We need the turning platform for a small laser scanner, 10,000 a year. It carries a 32 g head at 300 rpm, and the head must lie flat, since a tilt shifts the measured height.

Heights are from the underside of the fixed base's plate, which is 2.5 mm thick, on the turning axis.

- Bearing: 20 x 32 x 7 mm, from -4.5 to 2.5; its inner ring is 23.8 mm across.
- Head: a flat plate 54 mm across, seated at 9. Two 2.2 mm screws, 13.4 mm either side of the axis. A light barrier 7 x 4 mm hangs from it, 21 mm off the axis, with its long side on the screws' line.
- The barrier reads a ring of fixed teeth, 20.4 to 21.6 mm in radius, which end at 6.2.
- A slip ring's 5 mm shaft comes up the axis to 9. Its fixed body, 12.4 mm across, comes up through the bearing to 3.
- Drive: a 2 mm round silicone belt at height 6.7 from a 10 mm pulley, 46.3 mm away, turning at about 1,740 rpm.

The speeds set the pulley: 1,740 to 300 rpm is 5.8:1, so the rim is 58 mm across at the belt's centreline. A 60 degree vee holds the 2 mm belt.

One piece does platform, pulley and journal. The disc is 2 mm thick, from 7 to 9, which clears the fixed teeth by 0.8 mm. A hub with a 2 mm wall goes down into the bearing, and a shoulder above it rests on the inner ring. A window of 7.6 x 4.6 mm lets the light barrier through, and two bosses with 1.7 mm pilots take the head's screws. The slip ring's shaft is glued into a 5.04 mm hole.

PC-ABS shrinks little and evenly, and the loads are small. A moulded journal would still carry draft, so I leave stock on it and turn it to 19.96 mm, for a glued fit in the 20 mm ring. Two half slides form the belt groove. The gate sits on the rim between them, so that no vestige lifts the head.

CAD program (CadQuery, mm):

```python
"""Scanner rotor. Stock: what the mould leaves on the bearing journal."""

import math
import cadquery as cq

DRAFT = 1.0
THIN = 2.5
SMALL_BOSS = 5
SMALL_PILOT = 1.7
BOND = 0.04
SCAN_BELT_Z = 6.7
SCAN_TOP = 9
SCAN_PULLEYS = (58, 10)
SCAN_CORD = 2
HEAD_SCREWS = [(-13.4, 0), (13.4, 0)]
INDEX_R = 21
FORK = (7, 4)
B6804 = (20, 23.8, 32, 7)


def lean(height, angle):
    return height * math.tan(math.radians(angle))


def belt_groove(d):
    """The rim of a pulley for the round belt, from below; a 60 degree vee."""
    r, z, half = d / 2, SCAN_BELT_Z, SCAN_CORD / 2 / math.cos(math.radians(30))
    return [
        (r + 0.9, 2 * z - SCAN_TOP),
        (r + 0.9, z - half - lean(0.9, 30)),
        (r - 1.2, z - half + lean(1.2, 30)),
        (r - 1.2, z + half - lean(1.2, 30)),
        (r + 0.9, z + half + lean(0.9, 30)),
        (r + 0.9, SCAN_TOP),
    ]


stock = 0

hub, low, rim = B6804[0] / 2 - BOND / 2, THIN - B6804[3], belt_groove(SCAN_PULLEYS[0])

profile = [
    (2.5 + BOND / 2, SCAN_TOP),
    (2.5 + BOND / 2, SCAN_TOP - 2),
    (hub - 2.2, SCAN_TOP - 2),
    (hub - 2, low),
    (hub - 0.4, low),
    (hub + stock, low + 0.4 + stock),
    (hub + 1.5 * stock, THIN),
    (hub + 1.5, THIN),
    (hub + 1.6, SCAN_TOP - 2),
    (rim[2][0] - 1.6, SCAN_TOP - 2),
    (rim[2][0] - 1.5, rim[0][1]),
    *rim,
]
rotor = cq.Workplane("XZ").polyline(profile).close().revolve(360, (0, 0, 0), (0, 1, 0))

# Screw bosses under the web, narrowing downwards
boss_height = SCAN_TOP - 2 - (THIN + 0.6)
boss = cq.Solid.makeCone(
    SMALL_BOSS / 2,
    SMALL_BOSS / 2 - lean(boss_height, DRAFT),
    boss_height,
    pnt=cq.Vector(0, 0, SCAN_TOP - 2),
    dir=cq.Vector(0, 0, -1),
)
bosses = cq.Workplane("XY").pushPoints(HEAD_SCREWS).eachpoint(lambda loc: boss.moved(loc))
rotor = rotor.union(bosses)

# Pilot holes with a lead-in at the mouth
rotor = (
    rotor.copyWorkplane(cq.Workplane("XY", origin=(0, 0, SCAN_TOP)))
    .pushPoints(HEAD_SCREWS)
    .cskHole(SMALL_PILOT, SMALL_PILOT + 2 * 0.3, 90)
)

# Index window
window = (
    cq.Workplane("XY", origin=(-INDEX_R, 0, SCAN_TOP - 2))
    .box(FORK[0] + 2 * 0.3, FORK[1] + 2 * 0.3, 2, centered=(True, True, False))
    .edges("|Z")
    .fillet(0.5)
)
rotor = rotor.cut(window)

result = rotor
```
